Wires to the connectors on a 2 mm panel need something to be tied to, so that a tug on the loom doesn't reach the solder joints. Design that tie point; each product has two, so we need 600 a year.

M3 screws come through the panel from outside, 60 mm apart. The connectors' solder tails reach up to 9 mm behind the panel, and the wires need room to curve from there to the tie. Hold the bundles, up to 3.2 mm thick, at least 25 mm off the panel. Cable ties must slide along to wherever the loom wants to run. Allow for a 20 N tug at mid span. Nothing may cut the insulation. The air is dry and at most 50 C.

A round bar is kind to insulation and lets a tie sit anywhere along it. I bend 6 mm stainless 304 rod into a staple, which needs no coating.

The legs are 60 mm apart, to suit the screws. The crown's centre line is 30 mm off the panel, so its underside is 27 mm clear: past the solder tails, with room for the wires to curve. The bundles must be tied beside the crown, where a 3.2 mm bundle is 30 − 1.6 = 28.4 mm off the panel. Between crown and panel it would be only 27 − 3.2 = 23.8 mm off, which misses the 25 mm. Both bends have the same 9 mm centre-line radius, so one former makes them.

Each foot is tapped M3, 8 mm deep, which leaves 1.5 mm of wall round the thread. The screws enter straight from the panel, without feet or brackets. A 20 N tug at mid span gives at most 20 × 60/4 = 300 N mm, or 14 MPa in a 6 mm bar. The diameter is set by the thread and not by strength.

CAD program (FreeCAD, mm):

```python
"""Short lacing bar."""

import math

import FreeCAD as App
import Part
from FreeCAD import Vector

BAR_D = 6
BAR_R = 9
BAR_H = 30
BAR_TAP = 8
SHORT_BAR = 60

span = SHORT_BAR

x = span / 2
xc = x - BAR_R
zc = BAR_H - BAR_R
k = BAR_R * math.sqrt(0.5)

path = Part.Wire([
    Part.LineSegment(Vector(-x, 0, 0), Vector(-x, 0, zc)).toShape(),
    Part.Arc(Vector(-x, 0, zc), Vector(-xc - k, 0, zc + k), Vector(-xc, 0, BAR_H)).toShape(),
    Part.LineSegment(Vector(-xc, 0, BAR_H), Vector(xc, 0, BAR_H)).toShape(),
    Part.Arc(Vector(xc, 0, BAR_H), Vector(xc + k, 0, zc + k), Vector(x, 0, zc)).toShape(),
    Part.LineSegment(Vector(x, 0, zc), Vector(x, 0, 0)).toShape(),
])
profile = Part.Wire([Part.makeCircle(BAR_D / 2, Vector(-x, 0, 0))])
bar = path.makePipeShell([profile], True, False)

for px in (-x, x):
    bar = bar.cut(Part.makeCylinder(3 / 2, BAR_TAP, Vector(px, 0, 0)))

result = bar
Part.show(result)
```
